A robot vacuum feels walls with its left side, and this is the upper skin of that side bumper. Datum: robot's centre at floor level, front -y, left -x.

Its outside follows the body: radius 175 at z 47, 172.9 at z 67, 168.4 at z 83.6. It runs from the brush arm (middle line 44° left of forward, 20.5 half width) back to y 6. It turns 2.2° inward about (-152.5, 0), in a 5.25 hole in the deck, z 76 to 78.5. A 5 mm wide slot in the deck at (-139.3, -62) limits it. A 4.6 mm spring along x, outer end at x -135.3, y -62, z 80.9, pushes out with 3 N. A skirt joins at z 47, with a tongue 1.2 high, outer radius 173.3. A sensor looks out through a 28 x 14.5 pane, 58.7° left of forward, z 62.5. Above the pane, a foam pad 6 wide, 5 high and 8 thick, glued inside the skin, presses a microswitch under the deck: the pad's back stands 168.4 from the robot's centre, its middle at z 72.7 and 2.7 ahead of the pane's. The arm slides in a recess of the deck, 24 half width, which ends at radius 158.5. The top panel covers the flange out to the same radius, underside z 83.5. Expect 60 N knocks at the front end. 50,000 a year, in view, colour-matched.

The skin, its upper pivot and its stop peg come in one PC-ABS moulding, painted for the colour. The wall is 2.5 mm. At the top it folds over a ridge into a flange 1.6 mm thick, which clears the deck by 0.4 mm so that the band swings freely.

Under the flange stand a 5 mm pivot, cored for a retaining screw, and a 4 mm peg for the slot. A knock of 60 N at the front, 111 mm from the pivot, puts 60 × 111/63 = 106 N on the peg if nothing else helps. At a lever of 1.55 mm that is 26 MPa in a 4 mm pin, which PC-ABS stands.

An upright wall beside the peg seats the spring. The front edge turns in beside the arm, so no raw edge shows when the arm slides. A rebate at z 47 takes the skirt's tongue, and the pane's seat tapers 1.5° so that the pane centres itself.

CAD program (build123d, mm):

```python
"""Left flank band."""

import functools
import math
from build123d import *

DRAFT, RIB_DRAFT = 1, 0.6
WALL, THIN, RIB = 2.5, 2, 1.5  # large shells, small shells, ribs
SMALL_PILOT = 1.75
SMALL_BOSS = 4.6
SIDES = (1, -1)  # right, left
SPLIT = 47  # the widest line, where the bands stand on the skirt
BAND_CURVE = ((175, SPLIT), (172.9, 67), (168.4, 83.6))
RIDGE_R, RIDGE_TOP = 163.5, 84.5
TROUGH = 80.5
DECK_TOP = TROUGH - THIN
DECK = DECK_TOP - WALL
FLANGE_R = 155  # inner edge of the bands, under the panel
FLANK_SEAM = (6, 9)  # y of the gap behind each flank
FLANK_WINDOW = (58.7, 62.5, 28, 14.5)  # bearing, height, wide, high
PANE_DRAFT = 1.5  # the windows sit in tapered seats
RETURN = 5.5  # the bumper and the flanks turn in by so much beside the arms
FLANK_PIVOT = (152.5, 0)
FLANK_PIVOT_D = 5
FLANK_PEG, FLANK_PEG_D = 66, 4  # bearing of the peg that stops it at both ends
FLANK_UNDER = DECK_TOP + 0.4
FLANK_NOTCH = 49.5  # the band's front corner clears the arm's foot
FLANK_TONGUE = (173.3, 1.2)  # outer radius and height of the tongue that places the band for welding
FLANK_SWITCH, FLANK_PAD_X = (152.4, 74.3, 72.7), 2.7  # radius, seat, height of its pad; the pad's place along it
PANEL_TOP = 86
PANEL_LOW = PANEL_TOP - WALL
FLANK_END = 21
SKIRT_END = 25
ARM_ANGLE = 44
BRUSH_AT = 166
RECESS_R = 24
BAND_SCREW_R = 152.5
STRIKER = (6, 5, 8)
SWITCH_FREE = 8
FLANK_SPRING = (0.45, 4.6, 14, 24, 16)


def tan(degrees):
    return math.tan(math.radians(degrees))


def bearing(radius, degrees):
    """The point at that radius and angle from forward."""
    return radius * math.sin(math.radians(degrees)), -radius * math.cos(math.radians(degrees))


def rect(x0, x1, y0, y1, corner=0):
    with BuildSketch() as sketch:
        with Locations(((x0 + x1) / 2, (y0 + y1) / 2)):
            RectangleRounded(abs(x1 - x0), abs(y1 - y0), corner) if corner else Rectangle(abs(x1 - x0), abs(y1 - y0))
    return sketch.sketch


def stadium(x0, x1, r0, r1=None):
    """Two circles on the x axis, and the tangents between them."""
    r1 = r1 or r0
    s = (r0 - r1) / (x1 - x0)
    c = math.sqrt(1 - s * s)
    with BuildSketch() as sketch:
        with BuildLine():
            ThreePointArc((x0 + r0 * s, r0 * c), (x0 - r0, 0), (x0 + r0 * s, -r0 * c))
            Line((x0 + r0 * s, -r0 * c), (x1 + r1 * s, -r1 * c))
            ThreePointArc((x1 + r1 * s, -r1 * c), (x1 + r1, 0), (x1 + r1 * s, r1 * c))
            Line((x1 + r1 * s, r1 * c), (x0 + r0 * s, r0 * c))
        make_face()
    return sketch.sketch


def drafted(sketch, z0, z1, draft=DRAFT):
    """The sketch, true at z0, carried to z1; its sides lean in by draft, or out if that is negative."""
    way = Vector(0, 0, math.copysign(1, z1 - z0))
    solid = Solid.extrude(Pos(0, 0, z0) * sketch.face(), way * abs(z1 - z0))
    sides = [f for f in solid.faces() if abs(f.normal_at().Z) < 0.5]
    return solid.draft(sides, Plane((0, 0, z0), z_dir=way), draft) if draft else solid


def rib(x0, x1, y0, y1, root, tip, draft=RIB_DRAFT):
    """A rib, pad or blade of steel: true at its tip, thicker toward its root."""
    return drafted(rect(x0, x1, y0, y1), tip, root, -draft)


def box(x0, x1, y0, y1, z0, z1):
    return Solid.make_box(abs(x1 - x0), abs(y1 - y0), abs(z1 - z0), Plane((min(x0, x1), min(y0, y1), min(z0, z1))))


def post(x, y, d, root, tip, draft=RIB_DRAFT):
    """A round boss or core pin: d across at its tip, thicker toward its root."""
    plane, high = Plane((x, y, root), x_dir=(1, 0, 0), z_dir=(0, 0, tip - root)), abs(tip - root)
    return Solid.make_cone(d / 2 + high * tan(draft), d / 2, high, plane) if draft else Solid.make_cylinder(d / 2, high, plane)


def pin(x, y, d, z0, z1):
    return post(x, y, d, z0, z1, 0)


def pilot(x, y, d, mouth, floor):
    """A cored hole for a thread-forming screw: d across at its mouth."""
    return post(x, y, d - 2 * abs(floor - mouth) * tan(RIB_DRAFT), mouth, floor)


def seat(x, y, d, mouth, floor, lead_in=0.4):
    """A straight pin, here the pivot, flared at its mouth, where it stands on the flange."""
    neck = mouth + math.copysign(lead_in, floor - mouth)
    return pin(x, y, d, neck, floor) + post(x, y, d, mouth, neck, 30)


def profile(*points, plane=Plane.XZ):
    """A closed outline through points; three points in a tuple of their own are an arc."""
    with BuildSketch(plane) as sketch:
        with BuildLine():
            runs = [p if isinstance(p[0], tuple) else (p,) for p in points]
            for run, after in zip(runs, runs[1:] + runs[:1]):
                if len(run) == 3:
                    ThreePointArc(*run)
                if math.dist(run[-1], after[0]) > 1e-6:
                    Line(run[-1], after[0])
        make_face()
    return sketch.sketch


def turned(*points, plane=Plane.XZ):
    """The solid that an outline of (radius, z) gives about z."""
    return Solid.revolve(profile(*points, plane=plane).face(), 360, Axis.Z)


def inset(curve, by):
    return tuple((r - by, z) for r, z in curve)


def radius_at(curve, z):
    """Where an arc of (radius, height) passes that height."""
    arc = Edge.make_three_point_arc(*curve)
    return arc.arc_center.X + math.sqrt(arc.radius**2 - (z - arc.arc_center.Y) ** 2)


ARMS = [Rot(0, 0, s * ARM_ANGLE - 90) * Pos(BRUSH_AT, 0, 0) for s in SIDES]
UPRIGHT = Plane.XZ.location  # x stays, y is the height, z points forward
FLANK_PEG_AT = bearing(BAND_SCREW_R, FLANK_PEG)
FLANK_SPRING_AT = (FLANK_PEG_AT[0] - 4, FLANK_PEG_AT[1], DECK_TOP + FLANK_SPRING[1] / 2 + 0.1)  # its outer end


def band_ring(trough, cored, plane=Plane.YZ, under=None):
    """The champagne ring: wall, ridge, trough and the flange that runs under the panel."""
    inner, under, (edge_r, edge_z) = inset(BAND_CURVE, WALL), under or trough - THIN, BAND_CURVE[-1]
    ridge = [((edge_r, edge_z), (edge_r - 0.4, edge_z + 0.5), (edge_r - 1.1, RIDGE_TOP - 0.15)), (RIDGE_R + 0.4, RIDGE_TOP), (RIDGE_R, RIDGE_TOP - 0.4)]
    if cored:
        top = RIDGE_TOP - THIN
        rest = [(RIDGE_R - 0.1, trough), (FLANGE_R, trough), (FLANGE_R, under), (RIDGE_R + 1.4, under), (RIDGE_R + 1.5, top)]
    else:
        top = under
        rest = [(RIDGE_R, trough), (FLANGE_R - 3, trough - 0.25), (FLANGE_R - 3, under + 0.3)]
    return turned(BAND_CURVE, *ridge, *rest, ((radius_at(inner, top), top), inner[1], inner[0]), plane=plane)


def band_wall(outside, inside):
    """The layer between two depths under the bands' skin."""
    return turned(inset(BAND_CURVE, outside), inset(BAND_CURVE, inside)[::-1], plane=Plane.YZ)


def window_seat(height, wide, high, shrink=0, reach=1):
    """The tapered opening for a side window, as if it faced forward."""
    skin = radius_at(BAND_CURVE, height)
    outline = stadium((high - wide) / 2, (wide - high) / 2, high / 2 - shrink + reach * tan(PANE_DRAFT))
    return Pos(0, 0, height) * UPRIGHT * drafted(outline, skin + reach + 1, skin - 7, PANE_DRAFT)


def band_tab(a, under=DECK_TOP):
    return Rot(0, 0, a + 90) * drafted(stadium(-FLANGE_R - 1, -BAND_SCREW_R, 4), under, TROUGH, 0)


def band_tabs(bearings, under=DECK_TOP):
    """Tabs with a boss each, for a screw that comes up through the deck."""
    return [shape for a in bearings for shape in (band_tab(a, under), post(*bearing(BAND_SCREW_R, a), SMALL_BOSS, TROUGH, PANEL_LOW - 0.4))]


def band_holes(bearings, mouth=DECK_TOP):
    return [pilot(*bearing(BAND_SCREW_R, a), SMALL_PILOT, mouth, PANEL_LOW - 0.4) for a in bearings]


def flank_plan(end):
    """All behind the right arm, from so far off its middle line to the seam."""
    corner, way = (ARMS[0] * Pos(0, end, 0)).position, bearing(1, ARM_ANGLE)
    ends = [(corner.X + k * way[0], corner.Y + k * way[1]) for k in (-40, 40)]
    return profile(*ends, (200, ends[1][1]), (200, FLANK_SEAM[0]), (ends[0][0], FLANK_SEAM[0]), plane=Plane.XY)


def flank_notch():
    return ARMS[0] * rib(-5, 15, FLANK_END - 3, SKIRT_END, SPLIT, FLANK_NOTCH, 5)


def flank_rebate():
    r, high = FLANK_TONGUE
    return post(0, 0, 2 * r + 0.2, SPLIT, SPLIT + high + 0.1, 5).rotate(Axis.Z, 90)


@functools.cache
def make_right_flank_band():
    (x, y, z), pad_r, pad_z = FLANK_SPRING_AT, FLANK_SWITCH[0] + SWITCH_FREE + STRIKER[2], FLANK_SWITCH[2] - STRIKER[1] / 2
    with BuildPart() as band:
        add(band_ring(TROUGH, cored=True, under=FLANK_UNDER))
        turn_in = ARMS[0] * rib(-20, 20, 0, FLANK_END + RIB + 0.4, RIDGE_TOP - 1.5, FLANK_NOTCH) & band_wall(1, RETURN)
        add(turn_in - pin(0, 0, 2 * RIDGE_R + 1, FLANK_UNDER + 1, RIDGE_TOP))  # turns in beside the arm
        add(drafted(flank_plan(FLANK_END), SPLIT - 1, RIDGE_TOP + 1), mode=Mode.INTERSECT)
        add(ARMS[0] * box(-30, RIDGE_R - BRUSH_AT - 2.2, 0, RECESS_R + 3.2, FLANK_UNDER - 0.2, TROUGH + 1), mode=Mode.SUBTRACT)  # clears the arm's recess
        add([flank_notch(), flank_rebate()], mode=Mode.SUBTRACT)
        add([*band_tabs([90], FLANK_UNDER), seat(*FLANK_PIVOT, FLANK_PIVOT_D, FLANK_UNDER, DECK - 0.3, 0.3)])  # upper pivot
        add(band_holes([90], DECK - 0.3), mode=Mode.SUBTRACT)
        add([band_tab(FLANK_PEG, FLANK_UNDER), pin(*FLANK_PEG_AT, FLANK_PEG_D, FLANK_UNDER, DECK + 0.2)])
        add([box(x, x + 4, y - 2.6, y + 2.6, FLANK_UNDER, TROUGH), box(x, x + RIB, y - 2.6, y + 2.6, TROUGH, z + 2.1)])  # seat for the spring
        pad = rib(-FLANK_PAD_X - STRIKER[0] / 2, STRIKER[0] / 2 - FLANK_PAD_X, -pad_r, -pad_r - 5, FLANK_UNDER, pad_z)
        add((Rot(0, 0, FLANK_WINDOW[0]) * pad) & band_wall(1, RETURN))  # flat for the switch's pad
        add(Rot(0, 0, FLANK_WINDOW[0]) * window_seat(*FLANK_WINDOW[1:]), mode=Mode.SUBTRACT)
    return band.part


part = make_right_flank_band()
about = Plane.YZ

with BuildPart() as other:
    add(part)
    mirror(about=about, mode=Mode.REPLACE)

result = other.part
```
